Back wall for a robot's electronics cabinet, 120 a year. Heights are from the deck, sideways positions from the robot's centreline.

The wall joins the left side, whose inner face is 158.5 mm to the left, and the roof, whose underside is at 691.5 mm. On the right it meets the mast's cover at a corner rounded to 3 mm; the cover's side is 16 mm right of centre and carries 3 mm of soft foam. The cabinet must lift off there.

An 80 mm fan sits inside, 72 mm left and 590 mm up, with M4 threads on a 71.5 mm square. A filter guard covers it outside. A second guard, with the same holes but nothing behind it, goes at 110 mm. Each guard has seven louvres, 60 x 6 mm at 9 mm pitch. There's also a 22 mm key switch 72 mm left and 500 up, and an M6 screw for a rubber mount 2 mm right and 455 up. Dust and splashes outside.

Nothing here needs a fold. The wall is a flat 1.5 mm aluminium plate, 172.7 x 691.5 mm, laser-cut and welded to roof and left side, then coated with the cabinet.

Its right edge stays free and ends 14.2 mm right of centre. On the cover's rounded corner that leaves 2.2 mm for the foam, a squeeze of 27 %, and the cabinet can lift off the mast.

Fan and vent openings are 480 mm apart, so the air crosses most of the cabinet's height. Each has seven slots that line up with the guard's louvres and give about 25 cm² of opening.

The upper guard's screws pass through plain holes into the fan. The lower guard has nothing behind it, so its four holes take pressed-in M4 nuts.

The part in OpenSCAD (millimetres):

```openscad
// Cabinet back, where it stands on the robot: x is forward, y is left of the centreline, and z is up from the floor, with the deck at 270.

$fn = 96;

CLEAR_4 = 4.5;
CLEAR_6 = 6.6;
CLINCH_4 = 5.4;  // shank
PANEL_HOLE = 22.3;
HULL_HALF = 160;
DECK_Z = 270;
MAST_X = -102;
MAST_Y = -88;
COVER_V = 72;
CHANNEL_U = 78;
SKIN_T = 1.5;
CABINET_TOP = 963;
NOTCH_GAP = 1.8;  // squeezes the mast seals by 40 % under the roof, and by 27 % on the cover's round corners
CABINET_REAR = MAST_X + CHANNEL_U;
NOTCH_Y = MAST_Y + COVER_V + NOTCH_GAP;
SKIN_IN = HULL_HALF - SKIN_T;
FAN_AT = [72, 860];
FAN_HOLES = 71.5;
VENT_AT = [72, 380];
RELEASE_AT = [72, 770];
RACK_STAY = [-2, 725];  // (y, z) of the rubber mount that steadies the rack's top

module corners(width, height, at = [0, 0]) {
    for (i = [-1, 1], j = [-1, 1])
        translate(at + [i * width / 2, j * height / 2])
            children();
}

module slot(length, width) {
    hull()
        for (i = [-1, 1])
            translate([i * (length - width) / 2, 0])
                circle(d = width);
}

module back_profile() {
    difference() {
        translate([NOTCH_Y, DECK_Z])
            square([SKIN_IN - NOTCH_Y, CABINET_TOP - SKIN_T - DECK_Z]);

        for (at = [FAN_AT, VENT_AT], row = [-3:3])
            translate(at + [0, 9 * row])
                slot(60, 6);
        corners(FAN_HOLES, FAN_HOLES, FAN_AT)
            circle(d = CLEAR_4);
        corners(FAN_HOLES, FAN_HOLES, VENT_AT)
            circle(d = CLINCH_4);
        translate(RACK_STAY)
            circle(d = CLEAR_6);
        translate(RELEASE_AT)
            circle(d = PANEL_HOLE);
    }
}

translate([CABINET_REAR, 0, 0])
    rotate([90, 0, 90])
        linear_extrude(SKIN_T)
            back_profile();
```
